- Closes the battery bay in the belly of a small tracked robot and carries four AA cells (92 g). It must stay attached when open and need a tool to open.
- Positions are from the hinge axis with the bay shut, x toward the tail. The belly's surface lies 1.2 mm below the axis.
- Hull recess: 33.4 mm wide, ending at x = 112.7; ledge 1.3 mm above the axis.
- Hinge channels: 16.7 to 18.4 mm either side of the centre line. They let the axis slide 2.6 mm forward. A 1.5 mm wide slot opens each from below, halfway along. Hooks on the belly stop the open door at 133 degrees from shut.
- Side notches at x = 50.3 to 56.4, 1.7 mm deep. Behind them, to x = 58.8, a lip 1.0 mm thick.
- Screw post at x = 117.2, its face 2.1 mm above the axis, in a pocket 7.8 mm wide; 2.2 mm pan-head screw.
- Switch stem, 3.2 x 3.8 mm, centred at x = -3. It stands 1.5 mm right of centre when off, 1.5 mm left when on, and must block opening when on.
- 100,000 a year.

The door has to hinge and slide without loose parts, so everything is moulded into one ABS plate. Only the screw that locks it is separate, and comes right out. The skin is 1.2 mm; a rim and 1 mm ribs, another 1.2 mm high, stiffen it under the cells.

The hinge pins are 2 mm across with a flat that leaves 1.3 mm. They pass the hull's 1.5 mm slots only while the door stands upright, so nothing is bent to fit it and it can't drop out when shut or fully open. A round knuckle along the front edge lets it turn on the ledge.

Tabs 3.6 mm long drop through the side notches. Sliding back 2.6 mm puts 1.9 mm of each under its lip. At the tail an ear reaches the post, with a boss 3.3 mm deep and a 1.5 mm well for the screw's head.

The front edge has a notch 4.6 mm wide, 1.5 mm right of centre. The switch's stem enters it only when off; when on, it stands in the way of the slide.

The model, in build123d:

```python
"""Door."""

from math import radians, tan
from build123d import *

DRAFT, BLEND = 0.6, 0.5
SIDES = {"right": 1, "left": -1}
DOOR_T, DOOR_Y, DOOR_L, DOOR_R = 1.2, 16.5, 112.5, 2
DOOR_PIN_D, DOOR_PIN_L, DOOR_PIN_FLAT = 2, 1.6, 1.3  # D-shaped
EAR_X = 117.2
EAR_W = 7.4
EAR_T = 3.3
EAR_BOSS_D, EAR_WELL_D, EAR_WELL = 6.2, 4.4, 1.5
TAB_X, TAB_W, TAB_L = 56.5, 3.6, 1.7
DOOR_RIB, DOOR_RIBS_Y, DOOR_RIBS_X = 1, 5.7, (25, TAB_X, 87.5)
EJECTORS_X, EJECTORS_Y, EJECTOR_D = (4, 29, 56.5, 83, 108.5), 12, 4
LABEL_X, LABEL = 56.7, (16.4, 25)
NOTCH_W, NOTCH_X = 4.6, 4.3
PAD_Y = 20.6
SWITCH_TRAVEL = 3
SCREW_CLEAR = 2.4
UP = (0, 0, 1)
BASE = (Align.CENTER, Align.CENTER, Align.MIN)
CUT = Mode.SUBTRACT


def lean(length, draft=DRAFT):
    return length * tan(radians(draft))


def peg(at, way, d, length, draft=DRAFT, mode=Mode.ADD):
    """A round boss or cored hole that narrows along its way, at one place or a list of them."""
    with Locations(*[Plane(p, z_dir=way) for p in (at if isinstance(at, list) else [at])]):
        if draft:
            Cone(d / 2, d / 2 - lean(length, draft), length, align=BASE, mode=mode)
        else:
            Cylinder(d / 2, length, align=BASE, mode=mode)


def pad(xs, ys, z0, z1, draft=DRAFT, mode=Mode.ADD):
    """A rectangular rib or pocket that narrows from z0 to z1."""
    faces = []
    for z, less in ((z0, 0), (z1, 2 * lean(abs(z1 - z0), draft))):
        with BuildSketch(Plane.XY.offset(z)) as end:
            with Locations((sum(xs) / 2, sum(ys) / 2)):
                Rectangle(abs(xs[1] - xs[0]) - less, abs(ys[1] - ys[0]) - less)
        faces.append(end.sketch.face())
    loft(faces, ruled=True, mode=mode)


def around(middle, size):
    return middle - size / 2, middle + size / 2


rim = 1.1
with BuildPart() as door:
    with BuildSketch(Plane.XY.offset(-DOOR_T)) as plan:
        Rectangle(DOOR_L, 2 * DOOR_Y, align=(Align.MIN, Align.CENTER))
        fillet(plan.vertices().group_by(Axis.X)[-1], DOOR_R)
    extrude(amount=2 * DOOR_T)
    peg((0, -DOOR_Y, 0), (0, 1, 0), 2 * DOOR_T, 2 * DOOR_Y, 0)  # the knuckle rolls on the hull's ledges
    with BuildSketch():
        with Locations((DOOR_L / 2, 0)):
            RectangleRounded(DOOR_L - 2 * rim + 1, 2 * (DOOR_Y - rim), DOOR_R - rim)
        with Locations((DOOR_L - rim, 0)):
            Rectangle(rim, 2 * DOOR_Y, align=(Align.MIN, Align.CENTER), mode=CUT)
        with Locations((DOOR_L / 2, DOOR_RIBS_Y), (DOOR_L / 2, -DOOR_RIBS_Y)):
            Rectangle(DOOR_L, DOOR_RIB, mode=CUT)
        with Locations(*[(x, 0) for x in DOOR_RIBS_X]):
            Rectangle(DOOR_RIB, 2 * DOOR_Y, mode=CUT)
    extrude(amount=DOOR_T, mode=CUT)
    # A screw through the ear locks the door
    with BuildSketch(Plane.XY.offset(-DOOR_T)):
        with Locations((EAR_X, 0)):
            Circle(EAR_W / 2)
            Rectangle(EAR_X - DOOR_L, EAR_W, align=(Align.MAX, Align.CENTER))
    extrude(amount=2 * DOOR_T)
    pad((DOOR_L - 2 * rim, EAR_X), around(0, EAR_W - 2 * rim), DOOR_T, 0, mode=CUT)
    peg((EAR_X, 0, 0), UP, EAR_BOSS_D, EAR_T - DOOR_T, 0)
    peg((EAR_X, 0, -DOOR_T), UP, EAR_WELL_D, EAR_WELL, mode=CUT)
    peg((EAR_X, 0, -DOOR_T), UP, SCREW_CLEAR, EAR_T, 0, CUT)
    with BuildSketch():
        with Locations((TAB_X, 0)):
            tabs = Rectangle(TAB_W, 2 * (DOOR_Y + TAB_L))
        chamfer(tabs.vertices(), 0.7)
        Rectangle(2 * DOOR_L, 2 * DOOR_Y, mode=CUT)
    extrude(amount=DOOR_T)
    for side in SIDES.values():
        peg((0, side * DOOR_Y, 0), (0, side, 0), DOOR_PIN_D, DOOR_PIN_L - 0.2, 0)
        peg((0, side * (DOOR_Y + DOOR_PIN_L - 0.2), 0), (0, side, 0), DOOR_PIN_D, 0.2, 45)
        pad(around(0, DOOR_PIN_D), (side * DOOR_Y, side * PAD_Y), DOOR_PIN_FLAT - DOOR_PIN_D / 2, DOOR_T, 0, CUT)
        for x in EJECTORS_X:
            beside_rib = side * 3 if x == TAB_X else 0
            peg((x - beside_rib, side * EJECTORS_Y, 0), UP, EJECTOR_D, 0.2, 0)
    # The slider enters this notch only when it is off; when on, it keeps the door from sliding open
    with BuildSketch():
        with Locations((0, SWITCH_TRAVEL / 2)):
            RectangleRounded(2 * NOTCH_X, NOTCH_W, BLEND)
    extrude(amount=DOOR_T, both=True, mode=CUT)
    pad(around(LABEL_X, LABEL[0]), around(0, LABEL[1]), -DOOR_T, 0.15 - DOOR_T, 0, CUT)

result = door.part
```
